The output shaft of a micro servo turns on this part, which stands on an aluminium deck inside the shaft's own gear. Heights count from the deck face. Below it is a 3.5 mm hole, 2.85 mm deep, that opens into the sensor's pocket. Above it the steel shaft has a 3.5 mm bore that begins at 0.35 mm and ends at 3.3 mm, with a 0.15 mm chamfer at its mouth. A sensor shaft of 1.2 mm must pass up the middle untouched. A stop track in the deck begins 2.45 mm from the axis. At stall up to 300 N presses sideways, about 1.7 mm above the deck, and the shaft's end face also rests here. It swings 90 degrees each way in grease. 6,000 a year.

With a sensor shaft inside and only 3.5 mm outside, there is no room for balls that would bear 300 N. A hollow post of phosphor bronze does it as a plain bearing. Journal, flange and shank are turned in one clamping, so they share one axis.

The journal is 3.48 mm across and ends at 3.2 mm, 0.1 mm below the bore's end. Between the chamfers 2.45 mm carries load: 300 / (3.48 x 2.45) = 35 MPa, moderate for greased bronze at low speed.

The shank is 3.52 mm across, a press fit, and 2.7 mm long, so it stays out of the sensor's pocket. At the deck it bends with 300 x 1.7 / 4.0 mm³ = 128 MPa. The 1.8 mm hole leaves 0.3 mm round the sensor shaft.

A flange 0.3 mm thick takes the end thrust and keeps steel off the aluminium. At 4.4 mm across it stays clear of the stop track.

The model, in build123d:

```python
"""Lower bearing. A bronze post inside the output gear, where it takes nearly all of the last mesh's force. Its flange lies on z = 0 and takes the end thrust."""

from build123d import *

SHAFT_LEAD_IN = 0.25
RUNNING_PLAY = 0.02
PRESS = 0.02
POST_D, POST_L, POST_SHANK_L, POST_FLANGE_D, POST_FLANGE_T, POST_HOLE = 3.5, 2.9, 2.7, 4.4, 0.3, 1.8  # the output shaft's plain lower bearing
UP = (Align.CENTER, Align.CENTER, Align.MIN)
DOWN = (Align.CENTER, Align.CENTER, Align.MAX)

with BuildPart() as post:
    Cylinder((POST_D + PRESS) / 2, POST_SHANK_L, align=DOWN)
    Cylinder(POST_FLANGE_D / 2, POST_FLANGE_T, align=UP)
    Cylinder((POST_D - RUNNING_PLAY) / 2, POST_FLANGE_T + POST_L, align=UP)
    chamfer(post.edges().group_by(Axis.Z)[0] + post.edges().group_by(Axis.Z)[-1], SHAFT_LEAD_IN)
    Hole(POST_HOLE / 2)

result = post.part
```
